One of the two side plates of a grab's driven arm, the outboard one. The arm is a welded box, and its cheeks are 84 mm apart inside.

Datum is the pivot; x points outward, z up, jaws open (mm):
- Hub spigot, 75 diameter, at (0, 0), through the plate.
- Ram pin, 45, at (−99.5, 150). Link pin, 45, at (29.1, −79.9). Both bear in this plate.
- Gripping bar, 120, at (512, −452); the plate ends on it.
- Cross tube, 140, at (202, 70); it butts on the inner face.
- Edge strips follow radius 216 about (230, −63) from 12.5° to 110°, and radius 81 about (246, −88) from 22.5° to 109°, straight beyond.

Inside the housing, keep within 240 of the pivot above it and 150 below.

Loads on this plate: ram 88 kN, link 190 kN. It scrapes through ballast. 120 a year.

The pins turn no bush here; they bear straight in the plate. At 15 mm thick, the link pin presses with 190 kN / (45 × 15) = 281 MPa, and peaks are higher. Structural steel would have little in hand, so I use 450 HB wear plate, which also suits the scraping. It is laser cut and preheated for welding. The pin holes are bored after the arm is welded, in line with the other cheek.

Each pin has a lug of 40 mm radius. That leaves 17.5 mm beside the hole: 190 kN on 2 × 17.5 × 15 mm² is 362 MPa. A bulge of 60 mm radius at (−70, 10) deepens the lever between hub and ram pin. Hollows of 45 and 36 mm radius lead the lugs into the arm without sharp corners.

The hook's edges follow the strips, and its tip is cut to the bar's curve for a weld. The cross tube needs no hole here.

The part in CadQuery (millimetres):

```python
"""Outer lever cheek, drawn flat: the pivot is the origin, x points outward, y is the brief's z, and the thickness runs along z."""

import math
import cadquery as cq


def polar(radius, angle):
    return cq.Vector(radius * math.cos(math.radians(angle)), radius * math.sin(math.radians(angle)))


def bearing(vector):
    return math.degrees(math.atan2(vector.y, vector.x))


def corner_angle(a, b, opposite):
    """The angle between the sides a and b of a triangle."""
    return math.degrees(math.acos((a * a + b * b - opposite * opposite) / (2 * a * b)))


PIVOT_X = 250
ANCHOR = cq.Vector(256, 185)  # cylinder's base pin, from midway between the pivots of the two jaws; this jaw's pivot is at x = -PIVOT_X
BAR_AT = cq.Vector(512, -452)  # gripping bar, outward from its pivot
CRANK_R, CRANK_A_ANGLE = 85, 250  # link pins from their pivots
LEVER_R = 180
CYLINDER_L = 408
WELD_PLAY = 0.4  # a cut hole over what is welded into it
CHEEK_T = 15
STRIP_T = 6
SHOULDER_AT, SHOULDER_R, BACK_SLOPE, BACK_LEAN = cq.Vector(230, -63), 222, 20, 12.5
THROAT_AT, THROAT_R, THROAT_SLOPE, THROAT_LEAN = cq.Vector(246, -88), 75, 19, 22.5
THROAT_RUN = 96
LUG_R = 40
RELIEF_AT, RELIEF_R = cq.Vector(115, -80), 36
BREAST_AT, BREAST_R = cq.Vector(-70, 10), 60  # deepens the drive lever
LEVER_BLEND_R = 45
BLEND_RUN = 150
BAR_D = 120
HUB_SPIGOT_D = 75
LUG_PIN_D = 45
PIVOT_A = cq.Vector(-PIVOT_X, 0)
LINK_PIN_A = PIVOT_A + polar(CRANK_R, CRANK_A_ANGLE)
LEVER_ANGLE = bearing(ANCHOR - PIVOT_A) + corner_angle(LEVER_R, (ANCHOR - PIVOT_A).Length, CYLINDER_L)
ROD_PIN = PIVOT_A + polar(LEVER_R, LEVER_ANGLE)


def belt_outline(circles):
    """The outline that a belt takes anticlockwise round (centre, radius); a negative radius is a hollow, 0 a corner."""
    following = circles[1:] + circles[:1]
    runs = []
    for (a, ra), (b, rb) in zip(circles, following):
        outward = bearing(b - a) - math.degrees(math.acos((ra - rb) / (b - a).Length))
        runs.append((a + polar(ra, outward), b + polar(rb, outward)))
    first = runs[0][0]
    shape = cq.Workplane("XY").moveTo(first.x, first.y)
    for (_, end), (onward, _), (_, radius) in zip(runs, runs[1:] + runs[:1], following):
        shape = shape.lineTo(end.x, end.y)
        if radius:
            shape = shape.tangentArcPoint((onward.x, onward.y), relative=False)
    return shape.close()


def leg_length(centre, radius, lean):
    """From the end of a bend, down the leg, to the face of the bar."""
    to_bar, down = BAR_AT - centre - polar(radius, lean), polar(1, lean - 90)
    return to_bar.dot(down) - math.sqrt((BAR_D / 2) ** 2 - to_bar.cross(down).z ** 2)


BACK_EDGE_R, THROAT_EDGE_R = SHOULDER_R - STRIP_T, THROAT_R + STRIP_T
BACK_LEG, THROAT_LEG = leg_length(SHOULDER_AT, BACK_EDGE_R, BACK_LEAN), leg_length(THROAT_AT, THROAT_EDGE_R, THROAT_LEAN)


def on_root(centre, radius, slope, run):
    return centre + polar(radius, slope + 90) - polar(run, slope)


def on_leg(centre, radius, lean, run):
    return centre + polar(radius, lean) + polar(run, lean - 90)


def seen_from_jaw_a(point):
    return cq.Vector(PIVOT_A.x - point.x, point.y)


LEVER_PINS = [seen_from_jaw_a(ROD_PIN), seen_from_jaw_a(LINK_PIN_A)]


def blend(radius):
    """The hollow in which the back of an arm ends."""
    return on_root(SHOULDER_AT, BACK_EDGE_R + radius, BACK_SLOPE, BLEND_RUN), -radius


LEVER_ROOT = [blend(LEVER_BLEND_R), (LEVER_PINS[0], LUG_R), (BREAST_AT, BREAST_R), (LEVER_PINS[1], LUG_R), (RELIEF_AT, -RELIEF_R),
              (on_root(THROAT_AT, THROAT_EDGE_R, THROAT_SLOPE, THROAT_RUN), 0)]


def cheek_outline(root):
    """The hook that all cheeks share, with the root of one jaw."""
    hook = [(THROAT_AT, -THROAT_EDGE_R), (on_leg(THROAT_AT, THROAT_EDGE_R, THROAT_LEAN, THROAT_LEG), 0), (on_leg(SHOULDER_AT, BACK_EDGE_R, BACK_LEAN, BACK_LEG), 0), (SHOULDER_AT, BACK_EDGE_R)]
    return belt_outline(hook + root)


result = (
    cheek_outline(LEVER_ROOT)
    .extrude(CHEEK_T)
    .faces(">Z")
    .workplane(origin=(0, 0, 0))
    .pushPoints([(BAR_AT.x, BAR_AT.y)])
    .hole(BAR_D)
    .pushPoints([(0, 0)])
    .hole(HUB_SPIGOT_D + WELD_PLAY)
    .pushPoints([(pin.x, pin.y) for pin in LEVER_PINS])
    .hole(LUG_PIN_D)
)
```
